Design the body that holds a frameless servo motor behind a strain wave gear. It goes in from the back of the joint as one unit. z starts at the gear carrier's rear face.

- Carrier: Ø108, twelve M5 holes on a 100 mm circle. Eight hold screws already, with heads Ø8.5 × 5 mm. Every third is free for the motor.
- Gear ring: Ø85, z = 11 to 21; it is the centring reference. Sixteen M4 heads on a 75 mm circle reach z = 25.
- Front shaft bearing: 25 × 37 × 7, z = 23 to 30.
- Stator: Ø76, z = 36 to 64. Windings: Ø70, z = 31 to 69.
- End shield: an Ø76 pilot 3 mm deep and a face at z = 73. Four M3 studs on an 83 mm circle enter 4 mm.
- A 4 mm motor lead leaves at the rear.
- The surrounding bore is 112 mm, and cables run in the gap.
- Load: 2 N m from motor or brake. Stator heat must get out.
- 600 a year.

Stator, bearing and gear must share one axis, so the body is turned from 6061-T6, which also carries heat away from the stator.

An 85.01 mm skirt slides over the gear ring and centres the motor on it. The Ø108 flange is 5 mm thick. Eight open slots, 9 mm wide, pass over the screw heads already there and set the angle; four plain holes take the motor's own screws. The motor can therefore come out while the gear stays clamped.

The front wall holds the bearing in a 37.03 mm bore. A ring pocket in it clears the M4 heads by 0.5 mm and leaves 4.5 mm of wall before the windings.

The can is 90 mm outside, which leaves 11 mm to the surrounding bore for cables. Its rear rim is 7 mm thick for the M3 threads. Between the ends I turn it down to 82 mm, a 3 mm wall round the stator, which saves about 93 g. A 6 × 8 mm notch lets the lead out.

The part in FreeCAD (millimetres):

```python
"""Large motor housing. z runs from the seam at the joint's output: the carrier's rear face, the brief's z = 0, lies at z = 32 here."""

import math
import FreeCAD as App
import Part
from FreeCAD import Vector

PITCH = {2.5: 0.45, 3: 0.5, 4: 0.7, 5: 0.8, 6: 1.0}
CLEARANCE = {2.5: 2.9, 3: 3.4, 4: 4.5, 5: 5.5, 6: 6.6}
HEAD = {2.5: 4.5, 3: 5.5, 4: 7, 5: 8.5, 6: 10}  # ISO 4762
CENTRING = 0.01  # on the bore of the skirt that centres the motor on the gear ring
FLOAT = 0.03  # on the bore in which a bearing is bonded or slides
LEAD = 0.5  # lead-in chamfer
POST_COUNT = 4
POST_THREAD = 3
PLUG_AZIMUTH = {"side": 0, "motor": 90, "brake": 270}


class Size:
    """One size of joint. z runs from the seam at the output into the housing; the housing's branch points along +x."""

    z_bearing, hub_sink = 6, 2
    bearing_d, bearing_w, bulkhead, carrier_flange = 108, 15, 7, 4
    mount_pcd, mount_count, bearing_screw, mount_screw = 100, 12, (5, 20), (5, 25)
    spline_d, spline_w, spline_screw = 85, 10, (4, 18)
    cup_reach = 24
    can_d, can_flange, stator_d, turns_d = 90, 5, 76, 70
    stack, end_turns, shield_pilot = 28, 5, 3
    ball, post_pcd = (25, 37, 7), 83

    z_bulkhead = z_bearing + bearing_w
    z_can = z_bulkhead + bulkhead
    z_carrier = z_can + carrier_flange
    z_mount = z_carrier + can_flange
    z_hub = z_bulkhead - hub_sink
    z_spline = z_hub + cup_reach
    z_wall = z_spline + spline_w
    z_ball = z_wall + 2
    z_motor = z_ball + ball[2]
    z_stack = z_motor + 1 + end_turns
    z_collar = z_stack + stack + 1
    z_shield = z_collar + end_turns
    z_can_end = z_shield + shield_pilot


LARGE = Size()  # J1, J2, J3
ORIGIN = Vector(0, 0, 0)
Z = Vector(0, 0, 1)


def polar(radius, angle):
    return radius * math.cos(math.radians(angle)), radius * math.sin(math.radians(angle))


def circle_of(pcd, count, start=0):
    return [polar(pcd / 2, start + 360 * i / count) for i in range(count)]


def half_section(corners):
    """Half the section of a round piece, from corners (diameter, z) or (diameter, z, chamfer)."""
    points = [Vector(d / 2, 0, z) for d, z, *_ in corners]
    path = []
    for i, at in enumerate(points):
        size = corners[i][2] if len(corners[i]) > 2 else 0
        if not size:
            path.append(at)
            continue
        a = (points[i - 1] - at).normalize()
        b = (points[(i + 1) % len(points)] - at).normalize()
        path += [at + a * size, at + b * size]
    return Part.Face(Part.makePolygon(path + path[:1]))


def ring_section(outer, bore, z0, z1):
    return half_section([(bore, z0), (outer, z0), (outer, z1), (bore, z1)])


def tapped_hole(d, depth, runout=3):
    """The room of a blind thread, from z = 0 down: the drill goes runout pitches further."""
    drill = round(d - PITCH[d], 1)
    end = depth + runout * PITCH[d]
    point = end + drill / 2 / math.tan(math.radians(70))
    section = half_section([(0, 0), (d, 0), (d, -depth), (drill, -depth), (drill, -end), (0, -point)])
    return section.revolve(ORIGIN, Z, 360)


def mount_holes(j):
    return circle_of(j.mount_pcd, j.mount_count, 180 / j.mount_count)


def motor_holes(j):
    """Every third screw into the outer ring holds the motor; the others hold the joint together without it."""
    return mount_holes(j)[1::3]


def bearing_holes(j):
    return [spot for k, spot in enumerate(mount_holes(j)) if k % 3 != 1]


def post_holes(j):
    return circle_of(j.post_pcd, POST_COUNT, 45)


LEAD_NOTCH_WIDTH = 6
LEAD_NOTCH_DEPTH = 8
CAN_THREAD_DEPTH = 7
CAN_WALL = 3


def can_waist(j):
    return j.stator_d + 2 * CAN_WALL, j.z_motor, j.z_can_end - CAN_THREAD_DEPTH - 4


def head_room(j):
    """The ring in the motor's front wall that clears the screws of the circular spline: diameters and floor."""
    return j.spline_d - 0.2, j.ball[1] + 8, j.z_wall + j.spline_screw[0] + 0.5


def motor_housing_corners(j):
    waist, start, end = can_waist(j)
    skirt = j.spline_d + CENTRING
    return [(skirt, j.z_carrier, LEAD), (j.bearing_d, j.z_carrier, LEAD), (j.bearing_d, j.z_mount, LEAD), (j.can_d, j.z_mount), (j.can_d, start), (waist, start), (waist, end), (j.can_d, end), (j.can_d, j.z_can_end, LEAD),
            (j.stator_d, j.z_can_end, LEAD), (j.stator_d, j.z_stack), (j.turns_d + 1, j.z_stack), (j.turns_d + 1, j.z_motor), (j.ball[1] + FLOAT, j.z_motor, LEAD), (j.ball[1] + FLOAT, j.z_ball),
            (j.ball[1] - 3, j.z_ball), (j.ball[1] - 3, j.z_wall + 0.2), (skirt, j.z_wall + 0.2)]


def head_slots(j):
    """The motor's flange fits over the heads of the bearing screws, which clock it."""
    r = (HEAD[j.bearing_screw[0]] + 0.5) / 2
    x0, x1, z = j.mount_pcd / 2, j.mount_pcd / 2 + 10, j.z_carrier
    edges = [
        Part.LineSegment(Vector(x0, -r, z), Vector(x1, -r, z)).toShape(),
        Part.Arc(Vector(x1, -r, z), Vector(x1 + r, 0, z), Vector(x1, r, z)).toShape(),
        Part.LineSegment(Vector(x1, r, z), Vector(x0, r, z)).toShape(),
        Part.Arc(Vector(x0, r, z), Vector(x0 - r, 0, z), Vector(x0, -r, z)).toShape(),
    ]
    slot = Part.Face(Part.Wire(edges)).extrude(Vector(0, 0, j.can_flange))
    return [slot.rotated(ORIGIN, Z, math.degrees(math.atan2(y, x))) for x, y in bearing_holes(j)]


j = LARGE

outer, inner, floor = head_room(j)
part = half_section(motor_housing_corners(j)).revolve(ORIGIN, Z, 360)
part = part.cut(ring_section(outer, inner, j.z_wall, floor).revolve(ORIGIN, Z, 360))
for slot in head_slots(j):
    part = part.cut(slot)
for x, y in motor_holes(j):
    part = part.cut(Part.makeCylinder(CLEARANCE[j.mount_screw[0]] / 2, j.can_flange, Vector(x, y, j.z_carrier)))
thread = tapped_hole(POST_THREAD, CAN_THREAD_DEPTH)
for x, y in post_holes(j):
    part = part.cut(thread.translated(Vector(x, y, j.z_can_end)))
notch = Part.makeBox(j.can_d - j.turns_d, LEAD_NOTCH_WIDTH, LEAD_NOTCH_DEPTH,
                     Vector(j.turns_d / 2, -LEAD_NOTCH_WIDTH / 2, j.z_can_end - LEAD_NOTCH_DEPTH))
part = part.cut(notch.rotated(ORIGIN, Z, PLUG_AZIMUTH["motor"]))

result = part.removeSplitter()
Part.show(result)
```
